The dielectric of a BNC jack that must survive a vacuum bake. All positions are from the feedthrough's sealing face, with the plug at +z.

- IEC 61169-8: a core 4.6 across, standing 5.2 beyond the reference plane at z = 40.1.
- Earthed shell: 8.2 bore up to a ledge at z = 39.3, then a 7 opening to z = 40.1. This piece goes in from the -z end.
- Live cap behind it: 6.8 across up to z = 28.5, with a 3.2 hub to z = 31 and a little filler on top.
- Live contact: 2.2 across, z = 34.5 to 45.0, on a live pin as thick that rises from the hub; tip up to 0.2 off centre. It must stay behind the core's tip.
- 500 V; -200 to 450 °C. In the cold, the steel closes in by about 0.04 mm more than this piece shrinks.
- 300 a year.

Polymer dielectrics, usual in a BNC jack, would not stand 450 °C, so the piece is alumina, fired from a pressed blank and ground outside.

The outline steps down towards the plug: a base of 8.15 mm that fills the shell's bore, a 6.8 mm step through the ledge, and the standard 4.6 mm core. The base's shoulder stops on the ledge. Its other end is at z = 28.7, which leaves 0.2 mm of play before the cap: enough for thermal movement and scatter, and less than the 0.3 mm by which the core's tip leads the contact.

At the back a 3.7 mm bore, to z = 32, clears the hub and its filler. The rest is 2.65 mm, giving the contact 0.225 mm a side, just over its worst run-out. A 0.4 mm chamfer between the two bores leads the contact in, since the fitter cannot see it.

The model, in build123d:

```python
"""BNC insulator."""

from build123d import *

SEAT_PLAY = 0.05
BNC_Z = 48.5
EDGE = 0.2
REFERENCE_Z = BNC_Z - 8.4
SHELL_BORE_D, LEDGE_D, LEDGE_Z, BEAD_ROOM = 8.2, 7, 39.3, 0.5
CAP_TO = 28.5
HUB_D = 3.2
HUB_TO = 31
BNC_END_PLAY = 0.2
BASE_D, BASE_FROM, STEP_D = SHELL_BORE_D - SEAT_PLAY, CAP_TO + BNC_END_PLAY, LEDGE_D - 0.2
BNC_CORE_D, BNC_CORE_BORE_D, BNC_CORE_Z = 4.6, 2.65, REFERENCE_Z + 5.2


def half_section(z, *steps):
    """Half of a stepped round that starts at z; a step is (diameter, the z where it ends)."""
    points = [(0, z)]
    for d, end in steps:
        points += [(d / 2, points[-1][1]), (d / 2, end)]
    return Polygon(*points, (0, points[-1][1]), align=None)


def rim(part, d, z):
    """The round edge of diameter d at the height z."""
    circles = part.edges().filter_by(GeomType.CIRCLE)
    return circles.filter_by(lambda e: abs(2 * e.radius - d) + abs(e.arc_center.Z - z) < 0.001)


stock = 0

base_d, start, base_to = BASE_D + 2 * stock, BASE_FROM - stock, LEDGE_Z + stock
with BuildPart() as p:
    with BuildSketch(Plane.XZ):
        half_section(start, (base_d, base_to), (STEP_D + 2 * stock, REFERENCE_Z + stock),
                     (BNC_CORE_D + 2 * stock, BNC_CORE_Z + stock))
    revolve()
    with BuildSketch(Plane.XZ):
        half_section(start, (HUB_D + BEAD_ROOM, HUB_TO + 2 * BEAD_ROOM), (BNC_CORE_BORE_D, BNC_CORE_Z + stock))
    revolve(mode=Mode.SUBTRACT)
    chamfer(rim(p, base_d, start) + rim(p, base_d, base_to), EDGE + 2 * stock)
    chamfer(rim(p, BNC_CORE_BORE_D, HUB_TO + 2 * BEAD_ROOM), 2 * EDGE)  # lead-in for the socket

result = p.part
```
